The tray houses a robot vacuum cleaner's turning brush, floats over the floor and passes dirt and air rearward. Sizes in mm from the cleaner's centre at floor level: x to the R side, y rearward, z up.

- Brush: 37.4 across its bristles, axis y 27.5, z 18.5; fitted from below. Its left end plugs 3.6 deep into the drive.
- Drive, against the left end at x -77: 19.4 spigot on the brush's axis, 5 mm boss at y 19.2, z 30.3; fixing points at (y 1.2, z 16) and (y 53, z 18.5).
- Right bearing block: 13 square, x 74.5 to 83, with a stop on the frame behind it.
- Chassis cradles for pivots: 5.3 wide, at y -22.5, z 18.5, x -23 to -20 and 57 to 60. Swing 1 degree down, 6 up.
- Outlet: a bellows fits a rounded tube 56 wide, z 13 to 40.1, centred on x 6.2, ending at y 51.5. The bellows' cuff starts at y 42.
- Removable frame below z 8: hooks at x -59, 1 and 71, y 3.7, gripping at z 9.5; latches at x -37.8 and 50.2, y 59.6, gripping at z 11.
- Push when the brush catches: 16 N.
- 50,000 a year.

Brush, drive, bellows and frame must all line up, so I make the tray as one PC-ABS moulding, open at the bottom.

The chamber has walls of 1.8 to 2.4 and a rounded roof 0.8 above the bristles, so dirt is carried round to the outlet instead of settling. Over the bearing pocket the roof is up to 4 thick; a sink mark there is out of sight. Beside the throat the bristles just touch the rear wall, by 0.06, and bend. In the throat a ramp rises at 37 degrees from just behind the bristles, and dirt slides up it with the air. From y 45 rearward the throat has no roof, so the mould can draw upward off the ramp; the bellows closes it.

Two arms, 3 wide and 7 deep, reach forward to 5 mm trunnions that point toward each other. If the 16 N push acts at the far left end, the nearer trunnion carries 27 N, 2 mm from its arm: 27 × 2/12.3 = 4.4 MPa, so plain plastic pins will do.

The left end has seats for the drive's spigot and boss, cored by a slide, and two lugs for its screws. Under the spigot's seat only a strip 0.7 high is left; the screws must carry the drive, not the strip. The right end has a square pocket, open downward and 3.9 longer than the bearing block, so with the frame off the brush slides right, off the drive, and drops out with its block.

Ledges along the front take the frame's hooks. Two stirrups behind take its latches, with gussets against the pull.

The model, in CadQuery:

```python
"""Brush tray."""

import math
import cadquery as cq


def polar(r, angle, at=(0, 0)):
    return at[0] + r * math.cos(math.radians(angle)), at[1] + r * math.sin(math.radians(angle))


SIDES = (-1, 1)  # L, R
DRAFT = 0.6
COVE = 1.1
SMALL_PILOT = 1.9
MODULE = 0.6
PINION_Z = 12
TRUNNION_D = 5
ROLLER_Y = 27.5
ROLLER_Z = 18.5
FRAME_X = (-76.6, 89)
TRAY_Z = 8
FRAME_MID = sum(FRAME_X) / 2
LATCHES_X, HOOKS_X = (FRAME_MID - 44, FRAME_MID + 44), (-59, 1, 71)
HEAD_PIVOT_Y = -22.5
HEAD_ARMS = ((-25, 1), (62, -1))
HEAD_ARM_Z = 15
CHAMBER_TOP, THROAT_W, THROAT_Z, THROAT_END, THROAT_WALL = 40.4, 56, (13, 40.1), 51.5, 1.9
RAMP_FOOT, RAMP_ANGLE, ROOF_END = (46.1, 12.6), 37, 45  # the ramp runs from behind the bristles to the throat's end; behind ROOF_END the throat is open above, and the bellows is its roof
DRIVE_X, DRIVE_LUGS = -77, [(1.2, 16), (53, 18.5)]
SOCKET_Z = 36
DRIVE_IDLER = polar(MODULE * (PINION_Z + SOCKET_Z) / 2, 55)
CAP_X = (74.5, 83)
CAP_W = 13


def bearing_of(a, b):
    return math.degrees(math.atan2(b[1] - a[1], b[0] - a[0]))


def prism(x0, x1, y0, y1, z0, z1, draft=DRAFT):
    """A rectangle extruded from z0 to z1. It narrows toward z1 by the draft, or widens if that is negative."""
    height = abs(z1 - z0)
    run = height * math.tan(math.radians(draft))
    foot, inset = (0, run) if z1 > z0 else (run, -run)
    w, l = x1 - x0 - 2 * foot, y1 - y0 - 2 * foot
    return cq.Workplane("XZ", origin=((x0 + x1) / 2, (y0 + y1) / 2, min(z0, z1))).wedge(
        w, height, l, inset, inset, w - inset, l - inset, centered=(True, False, True)
    )


def plate(x0, x1, y0, y1, z0, z1):
    return cq.Workplane(origin=(x0, y0, z0)).box(x1 - x0, y1 - y0, z1 - z0, centered=False)


def across(points, x0, x1):
    """A polygon in (y, z), extruded along x."""
    return cq.Workplane("YZ", origin=(x0, 0, 0)).polyline(points).close().extrude(x1 - x0)


def pin(d, at, x0, x1):
    """A cylinder along x, at (y, z)."""
    return cq.Workplane("YZ", origin=(x0, 0, 0)).moveTo(*at).circle(d / 2).extrude(x1 - x0)


def chamber(inset, x0, x1):
    """The brush's chamber, from x0 to x1."""
    top, r = CHAMBER_TOP - inset, 20 - inset
    section = [(4.7 + inset, TRAY_Z - inset), (5.1 + inset, top), (48.3 - inset, top), (48.7 - inset, TRAY_Z - inset)]
    return across(section, x0, x1).edges("|X and >Z").fillet(r)


def throat():
    """The throat from outside."""
    half, (foot, top), r = THROAT_W / 2, THROAT_Z, 4.4
    y0, y1 = ROLLER_Y + 3, THROAT_END + 1
    body = (
        cq.Workplane("XZ", origin=(FRAME_MID, y0, 0))
        .polyline([(half, foot), (half - 0.3, top), (-half + 0.3, top), (-half, foot)])
        .close()
        .extrude(y0 - y1)
        .edges("|Y")
        .fillet(r)
    )
    end = across([(ROLLER_Y, 0), (THROAT_END + 0.2, 0), (THROAT_END - 0.3, 45), (ROLLER_Y, 45)], -100, 100)
    return body.intersect(end)


THROAT_ROOF = THROAT_Z[1] - THROAT_WALL - 0.5


def throat_rooms():
    """The way through the throat: under its roof, and over its ramp."""
    half, (y, z) = THROAT_W / 2 - THROAT_WALL - 0.3, RAMP_FOOT
    plan, lean = (FRAME_MID - half, FRAME_MID + half, 0, 70), bearing_of(RAMP_FOOT, (ROOF_END, THROAT_ROOF))
    roofed = [(ROLLER_Y + 4, 0), (y, 0), RAMP_FOOT, (ROOF_END, THROAT_ROOF), (ROLLER_Y + 4, THROAT_ROOF)]
    ramp = [RAMP_FOOT, polar(10, RAMP_ANGLE, RAMP_FOOT), (THROAT_END + 3, 45), polar(32, lean, RAMP_FOOT)]
    return [
        across(roofed, -100, 100).intersect(prism(*plan, 0, 50, 0.5)),
        across(ramp, -100, 100).intersect(prism(*plan, z - 1, 50, -0.5)),
    ]


def stirrup_webs():
    """The gussets at both ends of each latch's stirrup."""
    slope = across([(47.5, TRAY_Z), (61, TRAY_Z), (61, TRAY_Z + 3), (47.5, ROLLER_Z - 1)], -100, 100)
    return [
        prism(x - 1, x + 1, 47.5, 61, TRAY_Z + 3, ROLLER_Z).intersect(slope)
        for x in (middle + s * 13.6 for middle in LATCHES_X for s in SIDES)
    ]


def drive_holes():
    """The seats of the drive's spigot and pin boss, and the holes for its two screws."""
    seats = ((19.6, (ROLLER_Y, ROLLER_Z)), (5.4, (ROLLER_Y - DRIVE_IDLER[0], ROLLER_Z + DRIVE_IDLER[1])))
    depth = 8.1
    tip = SMALL_PILOT / 2 - depth * math.tan(math.radians(0.5))
    return [
        *[pin(d, at, DRIVE_X - 1, DRIVE_X + 2.6) for d, at in seats],
        *[
            cq.Workplane(obj=cq.Solid.makeCone(SMALL_PILOT / 2, tip, depth, cq.Vector(DRIVE_X - 1, y, z), cq.Vector(1, 0, 0)))
            for y, z in DRIVE_LUGS
        ],
    ]


x0, x1, t, end = DRIVE_X, FRAME_X[1], 2.4, THROAT_WALL
tray = chamber(0, x0, x1).intersect(prism(x0, x1, 0, 60, TRAY_Z, 45, 0.5))
for web in stirrup_webs():
    tray = tray.union(web)
tray = tray.union(throat())

room = (
    chamber(t, x0, x1)
    .intersect(prism(x0 + end + 0.2, x1 - end + 0.1, 0, 60, TRAY_Z - 1, 45, 0.5))
    .faces("<X or >X")
    .edges("not <Z")
    .fillet(COVE)
)
tray = tray.cut(room)
for way_through in throat_rooms():
    tray = tray.cut(way_through)

# seat of the bearing block
seat = prism(
    CAP_X[0] + 4.4, x1 - 1, ROLLER_Y - CAP_W / 2 - 1.5, ROLLER_Y + CAP_W / 2 + 1.5, TRAY_Z + 4, 45, -0.5
).intersect(chamber(1, x0, x1 - 1))
tray = tray.union(seat)
tray = tray.cut(
    prism(CAP_X[0], x1 - end - 0.2, ROLLER_Y - CAP_W / 2, ROLLER_Y + CAP_W / 2, ROLLER_Z + CAP_W / 2, TRAY_Z, -0.5)
)
for s in SIDES:
    y = ROLLER_Y + s * 3.7
    tray = tray.cut(prism(CAP_X[0], x1 - end - 0.4, y - 2.7, y + 2.7, 36.4, TRAY_Z, -0.5))

# ledges for the frame's hooks, and stirrups for its latches
for x in HOOKS_X:
    tray = tray.union(plate(x - 7, x + 7, 3.7, 5.7, TRAY_Z, TRAY_Z + 1.5))
for x in LATCHES_X:
    stirrup = plate(x - 14.6, x + 14.6, 48, 61.2, TRAY_Z, TRAY_Z + 3).cut(
        plate(x - 12.6, x + 12.6, 40, 59.6, TRAY_Z - 1, TRAY_Z + 4)
    )
    tray = tray.union(stirrup)

# arms and trunnions, and lugs for the drive
for x, way in HEAD_ARMS:
    arm_plan = (x - 1.5, x + 1.5, HEAD_PIVOT_Y - 2.7, 5.6)
    tray = (
        tray.union(prism(*arm_plan, ROLLER_Z, HEAD_ARM_Z))
        .union(prism(*arm_plan, ROLLER_Z, 2 * ROLLER_Z - HEAD_ARM_Z))
        .union(pin(TRUNNION_D, (HEAD_PIVOT_Y, ROLLER_Z), x, x + way * 7.8))
    )
for y, z in DRIVE_LUGS:
    y0, y1 = (y - 2.4, 5.8) if y < ROLLER_Y else (47.6, y + 2.4)
    tray = tray.union(plate(DRIVE_X, DRIVE_X + 7, y0, y1, z - 2.2, z + 2.2))
for hole in drive_holes():
    tray = tray.cut(hole)

result = tray
```
